Behind a servo motor's rear bell, this cover shields the encoder and plugs, which with their leads reach 269 mm behind the mounting face and 56 mm from the axis, and it carries two M23 connectors on a flat 71 mm above the axis, at x = ±21 mm and 253 mm back, each with an 18 mm port and M3 screws on a 22.6 mm square. It seats at 232 mm over a spigot 131.96 mm across and 6 mm long, which carries an O-ring of 2 mm cord to seal in the cover's bore, with M5 screws at (±64.5, ±41.5), a 3 mm pin at (24, −66.5), and other screw heads, 8.5 mm across, standing 1.5 mm proud at (±41.5, ±64.5). The connectors' leads must be plugged in after the cover is on, and the encoder must be changeable with it in place; dust stays out, nothing may reach past 325 mm, and 3,000 are needed yearly.

Since the leads hang from the cover itself, its back has to be open: a mouth of radius 60.5 mm gives access to plugs and encoder. It ends in a 3 mm deep recess with an O-ring groove and four M3 threads for a flush lid, at 277 mm.

I cast it in A356 in a permanent mould, because of the drafted faceted body and the flange. The top is milled flat at 71 mm for the connectors. Their M3 holes are drilled 11.5 mm deep, so a boss under the roof keeps the inner ones blind and the joint closed to dust.

The flange is 5 mm thick, with 2 mm blind pockets over the proud screw heads. A bore 6.5 mm deep centres the cover on its spigot. Two opposite notches, 1.5 mm deep, let a fitter lever it off against the grip of the seal.

The part in CadQuery (millimetres):

```python
"""Encoder cover."""

import math
import cadquery as cq

HALF = 71
TIE_A, TIE_B = 64.5, 41.5
SIDE_TIES = [(i * TIE_A, j * TIE_B) for i, j in ((1, 1), (-1, 1), (-1, -1), (1, -1))]
TOP_TIES = [(y, x) for x, y in SIDE_TIES]
TIE_HOLE = 5.5
DOWEL_AT = (24, -66.5)
DOWEL_HOLE = 3.2
DOWEL_SINK = 6
HEAD_SINK, HEAD_POCKET = (9.2, 3.5), 2  # the rear screws clamp 5.5 of the bell, and their heads rise into blind pockets in the cover
STOCK, LEAD_IN = 1.2, 0.7
TUBE_R, STEP, PAD_HALF, LOBE_FROM = 70, 48, 17.5, 35.5
BORE_R = 66
BELL_END = 232
BODY_END, REAR, COVER_WALL = 237, 277, 3.5
COVER_BORE_L, ROOF_BOSS_W, ROOF_BOSS_Y = 6.5, 27, 57
COVER_FRONT = dict(side=70.6, top=HALF + STOCK + 0.8, arm=34.5, pad=37, facet=99)
COVER_BACK = dict(side=69.4, top=HALF + STOCK, arm=32, pad=35.5, facet=97.5)
PRY_AT, PRY_SLOT, PRY_DEPTH = (58, STEP), (10, 6), 1.5  # two opposite notches for levering the cover off
LID_HALF, LID_CORNER, LID_T, LID_PLAY, OPENING_R = 66.1, 6.3, 3, 0.2, 60.5
LID_Z = REAR - LID_T
LID_SCREW_R = 66.5
LID_SCREW_ANGLE = 22.5
LID_THREAD = 8
LID_DRILL = 10
LID_SEAL, LID_GROOVE_W, LID_GROOVE_DEPTH = (124, 1.5), 2, 1.15
LID_GROOVE_R = sum(LID_SEAL) / 2
PORT_X, PORT_Z, PORT_D = 21, 253, 18
BASE_HOLES = 22.6
BASE_THREAD, BASE_DRILL, PORT_DEPTH = 9.5, 11.5, 20


def polar(r, degrees):
    return r * math.cos(math.radians(degrees)), r * math.sin(math.radians(degrees))


def level(z):
    return cq.Workplane("XY", origin=(0, 0, z))


def lid_outline(z, play=0):
    corner_r = (LID_HALF + play) / math.cos(math.radians(22.5))
    return outline([(*polar(corner_r, 22.5 + a), LID_CORNER + play) for a in range(0, 360, 45)], z)


def outline(corners, z):
    """A closed wire at height z through corners (u, v) or (u, v, radius)."""
    face = cq.Face.makeFromWires(cq.Wire.makePolygon([cq.Vector(c[0], c[1], z) for c in corners], close=True))
    for u, v, radius in (c for c in corners if len(c) == 3):
        corner = min(face.Vertices(), key=lambda p: math.hypot(p.X - u, p.Y - v))
        face = face.fillet2D(radius, [corner])
    return face.outerWire()


def turned(corners):
    """A half section through corners (r, z), revolved about Z."""
    return cq.Workplane("XZ").polyline(corners).close().revolve(360, (0, 0, 0), (0, 1, 0))


def band(r0, r1, z0, z1):
    return turned([(r0, z0), (r1, z0), (r1, z1), (r0, z1)])


def ruled_loft(*wires):
    return cq.Workplane(obj=cq.Solid.makeLoft(list(wires), True))


def all_round(quarter):
    """The corners of a quarter, mirrored into all four."""
    half = quarter + [(-c[0], *c[1:]) for c in reversed(quarter)]
    return half + [(c[0], -c[1], *c[2:]) for c in reversed(half)]


LID_SCREWS = [polar(LID_SCREW_R, LID_SCREW_ANGLE + a) for a in range(0, 360, 90)]


def blind_holes(places, d, depth, core=None, drilled=None):
    """Holes down from the places: d to depth, then the core drill and its point."""
    core, drilled = core or d, drilled or depth
    step = [(core / 2, -depth), (core / 2, -drilled)] if drilled > depth else []
    hole = turned([(0, 0), (d / 2, 0), (d / 2, -depth), *step, (0, -drilled - 0.3 * core)]).val()
    return places.eachpoint(lambda loc: hole.moved(loc), True)


def body_section(z, less=0, wider=0):
    """The stepped outline of the body: a tube with flat top and bottom, side pads and eight screw lobes.
    For draft, less shrinks it and wider opens its side grooves."""
    half, step = HALF - less, STEP - less
    tube_r = TUBE_R - wider
    steps = outline(all_round([(half, PAD_HALF - wider, 1), (60, PAD_HALF + 2 - wider), (60, LOBE_FROM - 5 + wider), (half, LOBE_FROM + wider, 2),
                               (half, step, 3), (step, step, 6), (step, half, 3)]), z)
    return (
        level(z).add(steps).toPending().extrude(1)
        .union(level(z).circle(tube_r).extrude(1))
        .edges("|Z")
        .filter(lambda e: math.isclose(math.hypot(e.Center().x, e.Center().y), tube_r, abs_tol=1e-4))
        .fillet(1)
        .faces("<Z").wires().val()
    )


CLEAR_R = 100
COVER_SEAT = [(BORE_R + LEAD_IN, BELL_END), (BORE_R, BELL_END + 2 * LEAD_IN), (BORE_R, BELL_END + COVER_BORE_L)]


def cover_section(z, side, top, arm, pad, facet):
    """A cross of four pads with slanted facets between them; the upper pad carries the connectors."""
    corners = all_round([(side, arm, 2.5), (facet - arm, arm, 3), (pad, facet - pad, 3), (pad, side, 2.5)])
    return outline([(x, top if y == side else y, r) for x, y, r in corners], z)


def roof_boss_section(z, draft):
    x, y0, y1, r = ROOF_BOSS_W / 2 + draft, ROOF_BOSS_Y - draft, ROOF_BOSS_Y + 11 + draft, 1.5 + draft
    return outline([(-x, y0, r), (x, y0, r), (x, y1, r), (-x, y1, r)], z)


def cover_casting():
    mouth = BELL_END - STOCK
    casting = ruled_loft(cover_section(BODY_END, **COVER_FRONT), cover_section(REAR, **COVER_BACK))
    casting = casting.faces(">Z").edges().fillet(2)
    casting = casting.union(ruled_loft(body_section(mouth, wider=0.2), body_section(BODY_END, less=0.2)))
    casting = casting.union(
        cq.Workplane("XY", origin=(0, HALF, mouth))
        .rect(2 * COVER_FRONT["pad"] + 1, 4 * STOCK)
        .extrude(BODY_END - mouth, taper=2)
    )
    cavity = turned([(0, mouth), (BORE_R - STOCK, mouth), (BORE_R - STOCK - 1.2, LID_Z - COVER_WALL), (OPENING_R + 0.3, LID_Z - COVER_WALL),
                     (OPENING_R, REAR), (0, REAR)])
    cavity = cavity.edges("%CIRCLE").edges(cq.selectors.RadiusNthSelector(2)).fillet(1.5)
    casting = casting.cut(cavity)
    # a boss under the roof keeps the inner connector screws' holes blind
    return casting.union(ruled_loft(roof_boss_section(BELL_END + COVER_BORE_L - STOCK, 0), roof_boss_section(REAR, 1.2)))


cover = cover_casting()
cover = cover.cut(turned([(0, BELL_END - STOCK), (CLEAR_R, BELL_END - STOCK), (CLEAR_R, BELL_END), *COVER_SEAT, (0, BELL_END + COVER_BORE_L)]))
cover = cover.cut(level(BELL_END).pushPoints(SIDE_TIES).circle(TIE_HOLE / 2).extrude(REAR - BELL_END))
cover = cover.cut(level(BELL_END).pushPoints(TOP_TIES).circle(HEAD_SINK[0] / 2).extrude(HEAD_POCKET))

dowel = cq.Plane(origin=(*DOWEL_AT, BELL_END), xDir=(1, 0, 0), normal=(0, 0, -1))
cover = cover.cut(blind_holes(cq.Workplane(dowel).pushPoints([(0, 0)]), DOWEL_HOLE, DOWEL_SINK))

roof = cq.Plane(origin=(0, HALF, PORT_Z), xDir=(1, 0, 0), normal=(0, 1, 0))
ports = [(-PORT_X, 0), (PORT_X, 0)]
base_screws = [(x + i * BASE_HOLES / 2, y + j * BASE_HOLES / 2) for x, y in ports for i in (-1, 1) for j in (-1, 1)]
cover = cover.cut(cq.Workplane(roof).box(2 * STEP, 60, 3, centered=(True, True, False)))
cover = cover.cut(cq.Workplane(roof).pushPoints(ports).circle(PORT_D / 2).extrude(-PORT_DEPTH))
cover = cover.cut(blind_holes(cq.Workplane(roof).pushPoints(base_screws), 3, BASE_THREAD, 2.5, BASE_DRILL))

cover = cover.cut(level(BELL_END).pushPoints([PRY_AT, (-PRY_AT[0], -PRY_AT[1])]).slot2D(*PRY_SLOT).extrude(PRY_DEPTH))
cover = cover.cut(level(LID_Z).add(lid_outline(LID_Z, LID_PLAY)).toPending().extrude(LID_T))
cover = cover.cut(band(LID_GROOVE_R - LID_GROOVE_W / 2, LID_GROOVE_R + LID_GROOVE_W / 2, LID_Z - LID_GROOVE_DEPTH, LID_Z))
cover = cover.cut(blind_holes(level(LID_Z).pushPoints(LID_SCREWS), 3, LID_THREAD, 2.5, LID_DRILL))

result = cover
```
